This cross wall closes one side of a wheel well in a heavy transporter and passes the wheel unit's lifting force into the frame. It fits between two lengthwise webs whose faces are 1,100 mm apart, from 80 mm above the floor up to the deck's underside at 700. Two ribs that carry the wheel unit end on it, 230 mm either side of its middle; they are 160 mm high and touch the deck. Each rib end brings 64 kN in travel and 100 kN when the relief valve opens. On the other face it must be able to hold a panel of electrical devices by four M8 screws, at 290 mm either side of the middle and at heights of 345 and 595. Road dirt and splashes reach the well side. We build 80 a year.

In-plane strength comes easily from the height available. Two 100 kN loads, each 320 mm from a web, bend the wall with 32 kN m. A 20 x 620 mm section has a modulus of 1.28 million mm³, so the stress is 25 MPa.

I keep it a plain rectangle of 20 mm S355, 1,100 x 620 mm, with no opening. It then also shields the devices behind it from the wheels. It is laser-cut and welded along the webs, ribs and deck.

The 20 mm thickness gives the M8 screws two and a half diameters of thread, so the four holes are tapped straight through in a jig and need no nuts in the wheel well. Every copy gets the holes, whether or not a panel hangs there, which leaves one part to cut and no wrong one to weld in. Left open, the unused holes would let a little splash through, so I close each with an M8 x 10 set screw, which lies wholly within the wall. The screw has nothing to tighten against, so it is set in thread locker.

The model, in FreeCAD:

```python
"""Bulkhead, drawn lying flat: x runs across from its middle, y is the height above the floor, and the panel's side is at z = 20."""

import FreeCAD as App
import Part
from FreeCAD import Vector


def corners(x, y, centre=(0, 0)):
    return [(centre[0] + i * x, centre[1] + j * y) for i, j in ((-1, -1), (1, -1), (1, 1), (-1, 1))]


HEIGHT = 720
CLEARANCE = 80
PLATE = 20
DECK_Z = HEIGHT - PLATE
CELL = 1100  # between the faces of the two lengthwise webs
DEVICE_Z = 470
PANEL_SCREWS = corners(290, 125, (0, DEVICE_Z))
BULKHEAD_HOLES = [Part.makeCylinder(8 / 2, PLATE, Vector(x, y, 0)) for x, y in PANEL_SCREWS]  # without a panel, each is closed with an M8 x 10 set screw in thread locker


def bulkhead_blank():
    return Part.makeBox(CELL, DECK_Z - CLEARANCE, PLATE, Vector(-CELL / 2, CLEARANCE, 0))


bulkhead = bulkhead_blank().cut(BULKHEAD_HOLES)

result = bulkhead
Part.show(result)
```
